- Closes and stiffens one end of the curved hood over a rotating brush.
- Datum: the brush's axis. Angles start at the horizontal toward the rear and go up over the top.
- The hood is 3 mm sheet with an inner radius of 172 mm, from 24° to 109°. The rib is welded against its end.
- The bristles reach a radius of 150 mm and must never touch the rib.
- Below 24° a flat side cheek carries on and is welded to the rib.
- The rib may stand out up to 8 mm from the hood's end.
- Load: the head can scrape a wall with 1.5 kN, spread over 60 mm of the rib's edge.
- Hands reach the front corner. Sewage and grit.
- 24 a year.

Bare 3 mm sheet would fold at its first wall, so its end gets a flat arc standing on edge: 5 mm 316 plate, laser-cut and tumbled.

The arc runs from a radius of 157 to 195 mm. Inside, that leaves 7 mm to the bristles and closes most of the 22 mm gap between them and the hood. Outside, it stands 20 mm above the sheet and makes the edge 38 mm deep. Room for the weld remains on both sides of the hood.

If the whole 1.5 kN lands on the outer rim, it bends a strip 60 mm long and 5 mm thick over 20 mm: 30 N m on 250 mm³, or 120 MPa. 316 yields at 205.

The weld hands the moment on to the 3 mm hood, which is weaker. The arm to the middle of the sheet is 21.5 mm, which makes 32.3 N m. Spread at 45° on its way down the rib, it reaches 103 mm of sheet: 155 mm³ and 209 MPa, plus 5 from the push itself. So the hood's skin is past yield, and the hood as drawn misses this load. It would fold at about one and a half times as much.

The hood must become 4 mm sheet with the same inner radius. Then 31.5 N m meets 272 mm³: 116 MPa, or 120 with the push. The rib stays as it is and stands 19 mm above the thicker sheet.

The arc starts at 24°, where the cheek takes over, and ends half a degree past the hood. Its outer front corner is rounded to 28 mm.

CAD program (FreeCAD, mm):

```python
"""Hood end rib."""

import math
import FreeCAD as App
import Part
from FreeCAD import Vector

HOOD_FRONT = 109
HOOD_REAR = 24
RIB_T = 5
RIB_R = (157, 195)
CORNER_R = 28


def sin(angle):
    return math.sin(math.radians(angle))


def cos(angle):
    return math.cos(math.radians(angle))


def polar(r, angle, centre=(0, 0)):
    return Vector(centre[0] + r * cos(angle), centre[1] + r * sin(angle), 0)


def arc(r, start, end, centre=(0, 0)):
    return Part.Arc(
        polar(r, start, centre),
        polar(r, (start + end) / 2, centre),
        polar(r, end, centre),
    ).toShape()


def sector(r0, r1, start, end, corner):
    """Ring sector with its outer corner at the end angle rounded."""
    # the rounding touches the outer arc and the radial end line
    r_mid = r1 - corner
    a_mid = end - math.degrees(math.asin(corner / r_mid))
    centre = polar(r_mid, a_mid)
    r_end = math.sqrt(r_mid**2 - corner**2)
    edges = [
        Part.LineSegment(polar(r0, start), polar(r1, start)).toShape(),
        arc(r1, start, a_mid),
        arc(corner, a_mid, end + 90, centre),
        Part.LineSegment(polar(r_end, end), polar(r0, end)).toShape(),
        arc(r0, end, start),
    ]
    return Part.Face(Part.Wire(edges))


band = sector(*RIB_R, HOOD_REAR, HOOD_FRONT + 0.5, CORNER_R)
rib = band.extrude(Vector(0, 0, RIB_T))

result = rib
Part.show(result)
```
